This plate is the floor of a 66 kg indoor robot, 100 mm above the ground, inside a shell of 377 x 527 mm. From the middle between the wheels (x across, y rearward) it carries castors at ±152, ±209 (M8, 51.5 x 61.5 apart); clevises at ±106, 110 (M6 at ±22.2, ±10 from there, 6 mm dowels between); M8 buffers at ±106, 72 and 148; M5 spring towers at ±106, ±48; and by M4 the shell's tapped lugs (±178.5, ±133; ±100, -253.5), skirts (±154 and ±175, ±108), frames (±99, 90, 130, 190), sensor bracket (±51, -245, -43), bottle cradle (±83, 178, 244) and battery (±72, -240, -52). The battery, 200 x 160 about y -146, or 205.6 x 165.6 with its tray's ends and straps, passes through with plugs behind, as do 140 x 40 tyres at x ±163, on axles 70 above ground that rise 17, and their arms; the motors' cables come up in grommets for 18 mm holes at ±74, 60, and the electronics' cooling air about y 200, between the rear castors; 500 yearly.

Nearly everything bolts to one level, so I make this a flat plate without bends: 4 mm S235, cut by laser, then tapped, reamed and plated. Four millimetres give an M4 thread over five turns, so skirts, frames, brackets and battery need no nuts.

It measures 373 x 523 mm, which leaves the shell 2 mm all round. For the tyres, the notches start at x 139, 4 mm from their inner faces, and run to y ±80; for hubs and arms they reach further in. A raised tyre also swings rearward and still clears. The battery's opening is 208 x 170, with a notch 82 wide behind it for the plugs.

The dowels set the wheels' direction. Their holes are reamed to 6.1 mm, because two dowels 44.4 mm apart never match exactly. That play can turn a wheel by 0.1 / 44.4, or 0.13 degrees, which is acceptable. The M8 and M6 screws pass through clearance holes of 9 and 6.6 mm.

The model, in build123d:

```python
"""Base plate."""

from build123d import *

SIDES = (1, -1)  # left, right
SKIN, SHEET, PLATE = 1.5, 2, 4  # thicknesses of the shell, the sensor bracket and this plate
CLEAR = {3: 3.4, 4: 4.5, 5: 5.5, 6: 6.6, 8: 9}  # clearance holes
GROMMET_HOLE = 18
HALF_W, HALF_L = 190, 265
IN_W, IN_L = HALF_W - SKIN, HALF_L - SKIN
BELLY = 100
NOSE_R = 16  # outer radius of the shell's front corners
LUG_W = 20
SHELL_PLAY = 2
SHELL_LUGS = [(s * (IN_W - LUG_W / 2), y) for s in SIDES for y in (-133, 133)]
NOSE_LUGS = [(s * 100, LUG_W / 2 - IN_L) for s in SIDES]  # they take the front castors' load past the battery's opening
CRADLE_FRONT = 166
CRADLE_BACK = 256
CRADLE_SCREWS = [(s * 83, y) for s in SIDES for y in (CRADLE_FRONT + 12, CRADLE_BACK - 12)]
SKIRT_L = 192
SKIRT_SCREWS = [(x, s * (SKIRT_L / 2 + 12)) for x in (154, 175) for s in SIDES]
ARM_X = 106
ARM_T = 30
ARM_L = 110
BUSH_FLANGE = 1
PIN_PLAY = 0.2
BLOCK_T = 12
BLOCK_HOLES = 20
BLOCK_OFF = ARM_T / 2 + BUSH_FLANGE + PIN_PLAY + BLOCK_T / 2
DOWEL_SLIP = 6.1  # the base plate's reamed holes: the play takes the scatter of the dowels' distance, and keeps the toe within 0.15 degrees
BUFFER_OFF = 38
TOWER_IN = 62
TOWER_HOLES = 96
CASTOR_HOLES = (51.5, 61.5)
CASTORS = [(s * 152, t * 209) for t in (-1, 1) for s in SIDES]
CASTOR_BOLTS = [(x + s * CASTOR_HOLES[0] / 2, y + t * CASTOR_HOLES[1] / 2) for x, y in CASTORS for s in SIDES for t in SIDES]
MOTOR_GROMMETS = [(s * 74, 60) for s in SIDES]
HUB_GAP = 3  # the axle's shoulder holds it off the arm: the hub runs 3 clear of spring and seat, and 2.3 with all play taken up
HUB_X = ARM_X + ARM_T / 2 + HUB_GAP
BATTERY_W = 200
BATTERY_L = 160
BATTERY_Y = -146
PACK_SOCKETS = 50
STRAP_HOLES = 188
STRAP_XS = (72, -72)
STRAP_SCREWS = [(x, BATTERY_Y + s * STRAP_HOLES / 2) for x in STRAP_XS for s in SIDES]
PACK_OPENING, PACK_NOTCH = (BATTERY_W + 8, BATTERY_L + 10), (PACK_SOCKETS + 32, 36)  # in the base plate, for the pack and behind it for its plugs
FRAME_SCREWS = [(s * 99, y) for s in SIDES for y in (ARM_L - 20, ARM_L + 20, 190)]  # their tips stand clear of the clevis
DEPTH_Y = -233
STAND_L = 174
STAND_Y = DEPTH_Y + SHEET + STAND_L / 2
STAND_SCREWS = [(s * 51, STAND_Y + t * (STAND_L / 2 + 14)) for s in SIDES for t in SIDES]


def outline(*points):
    """A polygon of (x, y) or (x, y, corner radius)."""
    if sum(a[0] * b[1] - a[1] * b[0] for a, b in zip(points, points[1:] + points[:1])) < 0:
        points = points[::-1]
    with BuildSketch() as shape:
        Polygon(*[p[:2] for p in points], align=None)
        for x, y, radius in (p for p in points if any(p[2:])):
            fillet(shape.vertices().sort_by_distance((x, y, 0))[0], radius)
    return shape.sketch


DOWELS = [(s * ARM_X + t * BLOCK_OFF, ARM_L) for s in SIDES for t in SIDES]
BLOCK_SCREWS = [(x, y + t * BLOCK_HOLES / 2) for x, y in DOWELS for t in SIDES]
BUFFERS = [(s * ARM_X, ARM_L - t * BUFFER_OFF) for s in SIDES for t in SIDES]
TOWER_SCREWS = [(s * ARM_X, t * TOWER_HOLES / 2) for s in SIDES for t in SIDES]  # M5
SKIRT_HOLES = [(s * x, y) for s in SIDES for x, y in SKIRT_SCREWS]
BASE_TAPPED = SKIRT_HOLES + STRAP_SCREWS + FRAME_SCREWS + STAND_SCREWS + CRADLE_SCREWS  # M4


def plug_notch(grow):
    wide, deep = PACK_NOTCH
    with BuildSketch() as notch:
        with Locations((0, BATTERY_Y + PACK_OPENING[1] / 2)):
            RectangleRounded(wide + 2 * grow, 2 * (deep + grow), 10 + grow)
    return notch.sketch


x, y, arm = IN_W - SHELL_PLAY, IN_L - SHELL_PLAY, ARM_X - ARM_T / 2 - 4
notch = [(x, -80, 3), (HUB_X + 15, -80, 3), (HUB_X + 15, -73, 3), (HUB_X + 3, -73, 3), (HUB_X + 3, -TOWER_IN / 2, 3), (arm, -TOWER_IN / 2, 5)]  # tyre, hub, arm
left = [(x, -y, NOSE_R - 2), *notch, *[(u, -v, r) for u, v, r in notch[::-1]], (x, y, 3)]
with BuildPart() as plate:
    with BuildSketch(Plane.XY.offset(BELLY)):
        add(outline(*left, *[(-u, v, r) for u, v, r in left[::-1]]))
        for places, d in ((CASTOR_BOLTS + BUFFERS, CLEAR[8]), (BLOCK_SCREWS, CLEAR[6]), (DOWELS, DOWEL_SLIP), (SHELL_LUGS + NOSE_LUGS, CLEAR[5]),
                          (BASE_TAPPED, 4), (TOWER_SCREWS, 5), (MOTOR_GROMMETS, GROMMET_HOLE)):
            with Locations(*places):
                Circle(d / 2, mode=Mode.SUBTRACT)
        with Locations((0, BATTERY_Y)):
            RectangleRounded(*PACK_OPENING, 5, mode=Mode.SUBTRACT)
        add(plug_notch(0), mode=Mode.SUBTRACT)
        with Locations((0, 200)):  # cool air comes in here
            with GridLocations(16, 0, 9, 1):
                SlotOverall(70, 6, rotation=90, mode=Mode.SUBTRACT)
    extrude(amount=PLATE)

result = plate.part
```
